Please design the support that carries a small clamp cylinder on a moving slide. Use the cylinder's axis and front face as datum.

The cylinder is 40 mm square. Four long M4 screws come through it from behind, on a 26 mm square. In front, a guide collar with a 24 mm spigot, 6 mm long, is to be pressed in on the axis; its bellows must be able to breathe.

The slide's back is 25 mm below the axis and 58 mm wide. A slot crosses it, 6 mm deep, from 8 mm ahead of the datum face to 16 mm behind. In the slot are two M4 threads, 9 mm behind the face and 24.5 mm to each side, and a 4 mm dowel 4 mm ahead of it, standing 7 mm proud.

The cylinder pushes with up to 295 N. It works a slotted lever, which also forces the rod away from the slide, with up to 120 N at full stroke, 106.5 mm ahead of the datum face. The support takes this through collar and cylinder. It should come off without dismantling the slide. 24 a year.

An upright plate on a foot does the job, milled in one piece from 30 mm flat aluminium 6061-T6.

The upright is 8 mm thick and 42 mm wide. At the slide's back the push bends it with 295 × 25 = 7.4 N m, and the lever's side force, 102.5 mm ahead of the upright's middle, adds 120 × 102.5 = 12.3 N m. Its section modulus is 42 × 8² / 6 = 448 mm³, so the stress is about 44 MPa; 6061-T6 yields at 240 MPa. Radii of 5.5 mm lead into the foot at the sides. The corner under the cylinder is left sharp. The thinner foot loads it more than the upright does: 295 × 31 + 120 × 106.5 = 21.9 N m on 58 × 6² / 6 = 348 mm³ make 63 MPa. Even three times that, 189 MPa, is safe there.

The foot fills the slot: 24 mm long, 6 mm thick, flush with the slide's back. The dowel takes the cylinder's force, backed by the slot's walls, so the two M4 screws only hold the foot down. They sit outside the cylinder's width, where a key reaches them. The dowel also sets the sideways position. Push and side force tip the foot about its rear edge, 7 mm behind the screws, with 295 × 31 + 120 × 122.5 = 23.8 N m. That pulls the screws with 3.4 kN, 1.7 kN each; M4 screws of class 8.8 are tightened to about 4 kN. Across the screw holes the foot's section modulus is 49 × 6² / 6 = 294 mm³, so the stress there is about 81 MPa, the highest in the piece but for the sharp corner, and still safe.

The long screws thread straight into the upright, which saves nuts. A 24 mm bore holds the collar's spigot. From it a groove 6 mm wide and 2 mm deep runs across the cylinder's seat to the edge, as the bellows' air way.

The model, in build123d:

```python
"""Clamp bracket.

Its origin is where the cylinder's axis meets the front face. x points rearward, y up from the slide's back, z across it.
AXIS_Y, AXIS_Z, SLIDE_BACK, BRACKET_X and BRACKET_FAR are places in the whole machine."""

import math
from typing import NamedTuple
from build123d import *

PX = (1, 0, 0)
MX = (-1, 0, 0)
PY = (0, 1, 0)
DOWN = (Align.CENTER, Align.CENTER, Align.MAX)
EDGE = 0.5  # chamfer on milled and turned edges
LEAD = 0.4  # chamfer at the mouth of a hole
DRILL_POINT = 140
PITCH = {3: 0.5, 4: 0.7, 5: 0.8, 6: 1.0, 8: 1.25, 10: 1.5}
CLEARANCE = {4: 4.5, 5: 5.5, 6: 6.6, 8: 9, 10: 11}
AXIS_Y, AXIS_Z = 85, 33


class AirCylinder(NamedTuple):
    """A compact cylinder of the ADVU series. Its front face is at x = 0, its ports look along +y."""
    bore: float
    stroke: float
    length: float
    side: float
    corner: float
    cover: float
    screw_square: float
    screw_head: float
    screw_head_h: float
    screw_shank: float
    socket: float
    socket_depth: float
    mount: float  # female thread in the corner screws
    rod: float
    rod_out: float
    rod_tap: float  # female thread in the rod's end; 0 if it has a male one
    slots: tuple
    pad_w: float
    pad_h: float
    port: float
    port_pitch: float
    spare: float  # piston travel left at each end of the rated stroke


CLAMP = AirCylinder(bore=25, stroke=30, length=69.5, side=40, corner=6, cover=13, screw_square=26, screw_head=12, screw_head_h=7,
                    screw_shank=7, socket=5.5, socket_depth=2, mount=5, rod=10, rod_out=5.5, rod_tap=5, slots=(0,), pad_w=14, pad_h=1.5,
                    port=5, port_pitch=0.8, spare=0)  # ports M5
VENT_W = 6
BRACKET_VENT_DEPTH = 2
SLIDE_BACK = 60
SLIDE_H = 58
SMALL_SPIGOT_D = 24
BRACKET_X, BRACKET_T, BRACKET_H, BRACKET_FAR = -237, 8, 42, 105
FOOT_L, FOOT_T, FOOT_R, FOOT_SCREW_X, FOOT_SCREW_PITCH = 24, 6, 5.5, 9, 49  # the bracket's foot lies flush in the slide's back
BRACKET_AT = Vector(BRACKET_X, AXIS_Y, AXIS_Z)


class Holes(NamedTuple):
    """Equal holes, drilled the same way."""
    way: tuple
    at: list  # their mouths
    drill: float
    depth: float  # at the drill's full diameter
    through: bool = False
    finish: str = ""  # "tap" or "ream"
    size: float = 0
    size_depth: float = 0
    pitch: float = 0
    sink: float = 0  # counterbore
    sink_depth: float = 0
    lead: float = LEAD

    @property
    def point(self):
        return self.drill / 2 / math.tan(math.radians(DRILL_POINT / 2))

    @property
    def mouth(self):
        return self.sink or self.size or self.drill


def drilled(d, depth, way, at, through=False, sink=0, sink_depth=0, lead=LEAD):
    return Holes(way, at, d, depth, through, sink=sink, sink_depth=sink_depth, lead=lead)


def recessed(d, depth, way, at, lead=0):
    """A flat-bottomed recess: a pilot, or a seat round a hole that comes from the other side."""
    return drilled(0, depth, way, at, True, d, depth, lead)


def tapped(size, depth, way, at, through=False, drill_depth=None, pitch=None):
    pitch = pitch or PITCH[size]
    drill_depth = depth if through else drill_depth or math.ceil(2 * (depth + 2 * pitch)) / 2
    return Holes(way, at, round(size - pitch + 0.01, 1), drill_depth, through, "tap", size, depth, pitch)


def reamed(d, depth, way, at, through=False):
    return Holes(way, at, round(d - 0.2, 1), depth + (0 if through else 1), through, "ream", d, depth)


def on_x(x, spots):
    return [Vector(x, y, z) for y, z in spots]


def on_y(y, spots):
    return [Vector(x, y, z) for x, z in spots]


def grid(u, v, pitch_u=0, pitch_v=0, count_u=2, count_v=2):
    """Spots centred on (u, v); without a pitch there is one row."""
    row = lambda middle, pitch, count: [middle + pitch * (k - (count - 1) / 2) for k in range(count)] if pitch else [middle]
    return [(a, b) for a in row(u, pitch_u, count_u) for b in row(v, pitch_v, count_v)]


def about(origin, table):
    """The same holes, measured from a piece's own origin."""
    return {name: holes._replace(at=[spot - origin for spot in holes.at]) for name, holes in table.items()}


def cut_holes(table):
    """Cuts each set of holes in the piece that is being built."""
    for h in table.values():
        mouths = [Plane(spot, z_dir=-Vector(h.way)) for spot in h.at]
        with Locations(*mouths):
            for d, depth in ((h.drill, h.depth), (h.size, h.size_depth), (h.sink, h.sink_depth)):
                if d:
                    Cylinder(d / 2, depth, align=DOWN, mode=Mode.SUBTRACT)
            if h.lead:
                Cone(h.mouth / 2, h.mouth / 2 + h.lead, h.lead, align=DOWN, mode=Mode.SUBTRACT)
        if not h.through:
            with Locations(*[mouth.offset(-h.depth) for mouth in mouths]):
                Cone(0, h.drill / 2, h.point, align=DOWN, mode=Mode.SUBTRACT)


BRACKET_SCREWS, BRACKET_DOWEL = grid(BRACKET_X + FOOT_SCREW_X, AXIS_Z, 0, FOOT_SCREW_PITCH), [(BRACKET_X - BRACKET_T / 2, AXIS_Z)]
BRACKET_FOOT = SLIDE_BACK - FOOT_T
BRACKET_HOLES = about(BRACKET_AT, {
    "cylinder screws": tapped(4, BRACKET_T, MX, on_x(BRACKET_X, grid(AXIS_Y, AXIS_Z, CLAMP.screw_square, CLAMP.screw_square)), through=True),
    "slide screws": drilled(CLEARANCE[4], FOOT_T, PY, on_y(BRACKET_FOOT, BRACKET_SCREWS), through=True),
    "slide dowel": reamed(4, 7.5, PY, on_y(BRACKET_FOOT, BRACKET_DOWEL)),
})


def outline(corners, sharp=(), size=EDGE):
    """A polygon whose corners are chamfered, all but those listed by number."""
    with BuildSketch() as shape:
        Polygon(*corners, align=None)
        keep = [Vector(*corners[k]) for k in sharp]
        chamfer([v for v in shape.vertices() if all((Vector(v) - spot).length > 1e-6 for spot in keep)], size)
    return shape.sketch


def bracket_outline():
    """A plate on a foot as wide as the slide's back."""
    sole, instep, far = BRACKET_FOOT - AXIS_Y, SLIDE_BACK - AXIS_Y, BRACKET_FAR - AXIS_Y
    half = [(sole, SLIDE_H / 2), (instep, SLIDE_H / 2), (instep, BRACKET_H / 2), (far, BRACKET_H / 2)]
    with BuildSketch() as shape:
        add(outline([(u, -v) for u, v in half] + half[::-1], sharp=[2, 5]))
        fillet([shape.vertices().sort_by_distance((instep, side * BRACKET_H / 2, 0))[0] for side in (1, -1)], FOOT_R)
    return Plane.YZ * shape.sketch


def cut_vent(depth):
    """A groove from the cylinder's axis sideways across its seat at x = 0, toward -z."""
    Box(depth, VENT_W, AXIS_Z, align=(Align.MAX, Align.CENTER, Align.MAX), mode=Mode.SUBTRACT)


with BuildPart() as bracket:
    extrude(Pos(-BRACKET_T, 0, 0) * bracket_outline(), FOOT_L, dir=PX)
    chamfer(bracket.faces().sort_by(Axis.X)[0].edges(), EDGE)
    with Locations((0, SLIDE_BACK - AXIS_Y, 0)):  # seat of the cylinder, over the foot
        Box(FOOT_L, SLIDE_H, SLIDE_H, align=(Align.MIN, Align.MIN, Align.CENTER), mode=Mode.SUBTRACT)
    cut_holes({"seat": recessed(SMALL_SPIGOT_D, BRACKET_T, PX, [Vector(-BRACKET_T, 0, 0)], EDGE)})  # seat of the guide collar
    cut_vent(BRACKET_VENT_DEPTH)
    cut_holes(BRACKET_HOLES)

result = bracket.part
```
